This piece closes the rear end of a square steel tube, 40 mm outside with 4 mm walls, and takes the thrust of the M16 screw that tensions a crawler's track. The screw's flat tip presses on its centre with up to 7 kN. Tube and piece slide together inside a guide 42 mm square with 4 mm corner radii, where nothing may stand out beyond the tube's sides; it is muddy there, and the yearly need is 600.

A flat plate welded to the tube is enough. It is 38 mm square, 1 mm smaller than the tube on each side, and that step along the flats holds the weld, so the bead need not stand out into the guide's 1 mm of play. The corners have a 4 mm radius, like the guide's.

The thickness comes from the screw. Taken as a simple strip over the tube's 32 mm opening, the plate sees 7,000 × 32 / 4 = 56 N m. At 10 mm thick its section modulus is 38 × 10² / 6 = 633 mm³, which gives 88 MPa against a yield of 235. There is no hole or socket for the screw; its tip bears on the plain face. The plate is laser-cut from S235 and needs no further work before welding.

The model, in build123d:

```python
"""Stem end."""

from functools import cache
from math import acos, sin, tan
from build123d import *

def oblong(u0, u1, v0, v1, r=0):
    return [(u0, v0, r), (u1, v0, r), (u1, v1, r), (u0, v1, r)]


def line_of(corners, close=False):
    """A wire through corners (u, v) or (u, v, radius)."""
    points, edges, ends = [Vector(*c[:2]) for c in corners], [], []
    for k, (c, p) in enumerate(zip(corners, points)):
        if len(c) < 3 or not c[2]:
            ends.append((p, p))
            continue
        a, b = (points[k - 1] - p).normalized(), (points[(k + 1) % len(points)] - p).normalized()
        half = acos(a.dot(b)) / 2
        ends.append((p + a * (c[2] / tan(half)), p + b * (c[2] / tan(half))))
        edges.append(Edge.make_three_point_arc(ends[-1][0], p + (a + b).normalized() * (c[2] / sin(half) - c[2]), ends[-1][1]))
    edges += [Edge.make_line(a[1], b[0]) for a, b in zip(ends, ends[1:] + ends[:close]) if (a[1] - b[0]).length > 1e-6]
    return Wire(edges)


def shape(corners, plane=Plane.XY):
    """A sketch with those corners, facing the way the plane does."""
    face = Face(line_of(corners, True))
    return plane * (face if face.normal_at().Z > 0 else -face)


def prism(corners, z0, z1, plane=Plane.XY, mode=Mode.ADD):
    return extrude(shape(corners, plane.offset(z0)), z1 - z0, mode=mode)


def block(x0, x1, y0, y1, z0, z1, r=0, mode=Mode.ADD):
    return prism(oblong(x0, x1, y0, y1, r), z0, z1, mode=mode)


@cache
def make_stem_end():
    with BuildPart() as end:
        block(-19, 19, -19, 19, 0, 10, 4)
    return end.part


result = make_stem_end()
```
